This panel closes the tray side of a serving robot's front pillar. Heights are from the floor, x forward and y sideways from the robot's middle, in mm.
- Pillar: flat face at x = 234, with 3.8 holes at y = ±86, at heights 395, 640, 865 and 1,005, for 3.5 countersunk screws driven from the tray side.
- Trays: straight front edge at x = 230, curving back beyond y = ±117. They are weighed, so nothing may touch them.
- Light bars stand against the panel's back at y = 112 to 123, heights 417 to 982.
- Side openings, from 358 to 1,027 high, begin at y = 122 and have 50 mm corners.
- Side rails begin at y = 178.
- A gutter under the panel has its brim at 342; spilled drinks must end in it.
- The head's trim starts at 1,042.
- 2,000 a year.

There are 4 mm between tray and pillar. A 2.5 mm wall uses the part next to the pillar and leaves 1.5 mm of air, so the tray weighs freely.

The panel follows the tray's edge round its corners, which keeps that gap even. Between the side openings it is a strip about 244 mm wide, which leaves the light bars' outer faces free to shine. Above and below, it spreads through the 50 mm corners to 356 mm and meets the rails.

Liquid that runs down the face must not creep round the lower edge to the pillar. The foot therefore thins to a 1 mm lip on the tray side, ending 1 mm above the gutter's brim, where drops let go.

Countersinks keep the eight screw heads flush, out of the tray's gap. Black ABS, injection moulded, gives this thin, curved shape a wipeable face in one piece. Nothing on it undercuts a pull toward the tray.

ABS shrinks by 0.4 to 0.7%, so the outer holes, 610 mm apart, can come out 0.9 mm too far apart or too close, while countersunk heads in round holes and the pillar's 3.8 holes give way by only 0.3 mm, and a panel that is too long bows into the tray's 1.5 mm gap. The six holes at 395, 865 and 1,005 are therefore upright slots, 2 mm longer than round ones, countersinks included; the pair at 640 is round and sets the height. The furthest slots, 365 mm above that pair, need 0.55 mm each way and have 1 mm. The panel's top can come out 0.6 mm too high, so it ends 1 mm below the head's trim.

The model, in build123d:

```python
"""Front lining."""

import functools
import math
from build123d import *

HALF_LENGTH, HALF_WIDTH = 275, 267.5
END_R, SIDE_R, CORNER_R = 700, 900, 200
THIN = 2.5
SILL, LINTEL = 358, 1027  # lower and upper edge of the side openings
RAIL_H, FOOT_H = 15, 16
HORN_R = 50
PILLAR_HALF, PILLAR_DRAFT, RAIL_END = 122, 4, 178
COVER_SCREW_Y, COVER_SCREW_Z = 86, (395, 640, 865, 1005)
TRAY_L = 460
TRAY_W = 480
TRAY_CORNER = 60
TRAY_IN = HALF_WIDTH - TRAY_W / 2
TRAY_GAP = 1.5
GUTTER_TOP = SILL - FOOT_H
DRIP_Z = GUTTER_TOP + 1
CORE_X = TRAY_L / 2 + TRAY_GAP + THIN
COVER_HOLE = 3.8  # for a 3.5 mm screw
FIXED_Z, SLOT_PLAY = 640, 2  # the round pair sets the height; slots let the panel shrink 0.15% more or less
CUT, KEEP = Mode.SUBTRACT, Mode.INTERSECT
SIDES = (-1, 1)  # right, left


def sin(degrees):
    return math.sin(math.radians(degrees))


def cos(degrees):
    return math.cos(math.radians(degrees))


def tan(degrees):
    return math.tan(math.radians(degrees))


def path(rows, closed=True):
    """Lines and arcs through rows (x, y) or (x, y, corner radius)."""
    points, corners = [Vector(r[0], r[1]) for r in rows], []
    for k, (row, p) in enumerate(zip(rows, points)):
        if len(row) < 3:
            corners.append([p])
            continue
        a, b = (points[k - 1] - p).normalized(), (points[(k + 1) % len(rows)] - p).normalized()
        half = a.get_angle(b) / 2
        reach = row[2] / tan(half)
        corners.append([p + a * reach, p + (a + b).normalized() * (row[2] / sin(half) - row[2]), p + b * reach])
    edges = []
    for k, corner in enumerate(corners):
        if len(corner) == 3:
            edges.append(Edge.make_three_point_arc(*corner))
        if closed or k < len(rows) - 1:
            edges.append(Edge.make_line(corner[-1], corners[(k + 1) % len(rows)][0]))
    return edges


def shape(rows):
    """The face inside such a path."""
    area = sum(a[0] * b[1] - b[0] * a[1] for a, b in zip(rows, [*rows[1:], rows[0]]))
    return Face(Wire(path(rows if area > 0 else rows[::-1])))


def prism(rows, plane, start, end):
    return Solid.extrude(plane.offset(start) * shape(rows), plane.z_dir * (end - start))


def turned(rows):
    """A profile of rows (radius, z) revolved about z."""
    return Solid.revolve(Plane.XZ * shape(rows), 360, Axis.Z)


def block(x=(-400, 400), y=(-400, 400), z=(-100, 1400)):
    return Solid.make_box(*(abs(b - a) for a, b in (x, y, z)), Plane((min(x), min(y), min(z))))


def corner_centre(half_length):
    end, side = Vector(half_length - END_R, 0), Vector(0, HALF_WIDTH - SIDE_R)
    span, way = (side - end).length, (side - end).normalized()
    along = ((END_R - CORNER_R) ** 2 - (SIDE_R - CORNER_R) ** 2 + span**2) / (2 * span)
    return end + way * along + Vector(-way.Y, way.X) * math.sqrt((END_R - CORNER_R) ** 2 - along**2)


def plan(offset=0, nose=0):
    """The robot's outline from above: eight tangent arcs."""
    half = HALF_LENGTH + nose / 2
    c = corner_centre(half)
    a, b = math.degrees(math.asin(c.Y / (END_R - CORNER_R))), math.degrees(math.acos(c.X / (SIDE_R - CORNER_R)))
    arcs = [(half - END_R, 0, END_R, -a, a), (c.X, c.Y, CORNER_R, a, b), (0, HALF_WIDTH - SIDE_R, SIDE_R, b, 180 - b), (-c.X, c.Y, CORNER_R, 180 - b, 180 - a)]
    return Face(Wire([Edge.make_three_point_arc(*((nose / 2 + s * (x + (r + offset) * cos(t)), s * (y + (r + offset) * sin(t))) for t in (t0, (t0 + t1) / 2, t1)))
                      for s in (1, -1) for x, y, r, t0, t1 in arcs]))


def tray_plan(back, front, wider=0):
    with BuildSketch() as outline:
        add(plan(wider - TRAY_IN))
        with Locations(((back + front) / 2, 0)):
            Rectangle(front - back, 2 * TRAY_W, mode=KEEP)
        fillet([v for v in outline.vertices() if min(abs(v.X - back), abs(v.X - front)) < 0.01], TRAY_CORNER)
    return outline.face()


TRAY = tray_plan(-TRAY_L / 2, TRAY_L / 2)


def ring(outline, rows, filled=False):
    """A profile of rows (offset, z, radius) swept round an outline."""
    skin, lids = [], ([], [])
    for edge in outline.edges():
        start, way = edge @ 0, edge % 0
        turn = 1 if start.cross(way).Z > 0 else -1
        out = Vector(way.Y, -way.X) * turn
        across = Plane(start, out, out.cross(Vector(0, 0, 1)))
        for line in path(rows, not filled):
            if edge.geom_type == GeomType.LINE:
                skin.append(Face.extrude(across * line, way * edge.length))
            else:
                skin.append(Face.revolve(across * line, math.degrees(edge.length / edge.radius), Axis(edge.arc_center, (0, 0, turn))))
        for lid, row in zip(lids, (rows[0], rows[-1])):
            points = [edge @ t + (edge % t).cross(Vector(0, 0, turn * row[0])) + Vector(0, 0, row[1]) for t in (0, 0.5, 1)]
            lid.append(Edge.make_line(points[0], points[2]) if edge.geom_type == GeomType.LINE else Edge.make_three_point_arc(*points))
    return Solid(Shell(skin + [Face(Wire(lid)) for lid in lids if filled])).fix()


def side_openings(d=0):
    """The two openings beside the front pillar, d larger."""
    rows = [(-d, SILL - d, HORN_R + d), (300, SILL - d), (300, LINTEL + d), (-d, LINTEL + d, HORN_R + d)]
    left = Pos(TRAY_L / 2, PILLAR_HALF) * Rot(0, 0, -PILLAR_DRAFT) * prism(rows, Plane.YZ, -200, 150)
    return [left, left.mirror(Plane.XZ)]


COVER_SCREWS = [(s * COVER_SCREW_Y, z) for z in COVER_SCREW_Z for s in SIDES]


def countersink(hole=COVER_HOLE, head=6.8):
    """For a countersunk head flush with z = 0."""
    return turned([(0, 1), (head / 2 + 1, 1), (hole / 2, (hole - head) / 2), (hole / 2, -12), (0, -12)])


def countersunk_slot(hole=COVER_HOLE, head=6.8):
    """The same, longer along x by the slot's play."""
    r, s = hole / 2, SLOT_PLAY / 2
    a, b, c, d = Vector(-s, -r), Vector(s, -r), Vector(s, r), Vector(-s, r)
    outline = Face(Wire([Edge.make_line(a, b), Edge.make_three_point_arc(b, Vector(s + r, 0), c), Edge.make_line(c, d), Edge.make_three_point_arc(d, Vector(-s - r, 0), a)]))
    return ring(outline, [(0, -12), (0, (hole - head) / 2), (head / 2 + 1 - r, 1)], True)


@functools.cache
def make_front_lining():
    back, low, top = TRAY_GAP + THIN, DRIP_Z + 2, LINTEL + RAIL_H - 1  # the top can come out 0.6 higher
    with BuildPart() as lining:
        add(ring(TRAY, [(TRAY_GAP, DRIP_Z), (TRAY_GAP + 1, DRIP_Z), (back, low), (back, top), (TRAY_GAP, top)]))  # its foot drips into the gutter
        add(block((0, 400), (-RAIL_END, RAIL_END)), mode=KEEP)
        add(side_openings(), mode=CUT)
        for y, z in COVER_SCREWS:
            add(Pos(CORE_X - THIN, y, z) * Rot(0, -90, 0) * (countersink() if z == FIXED_Z else countersunk_slot()), mode=CUT)
    return lining.part


result = make_front_lining()
```
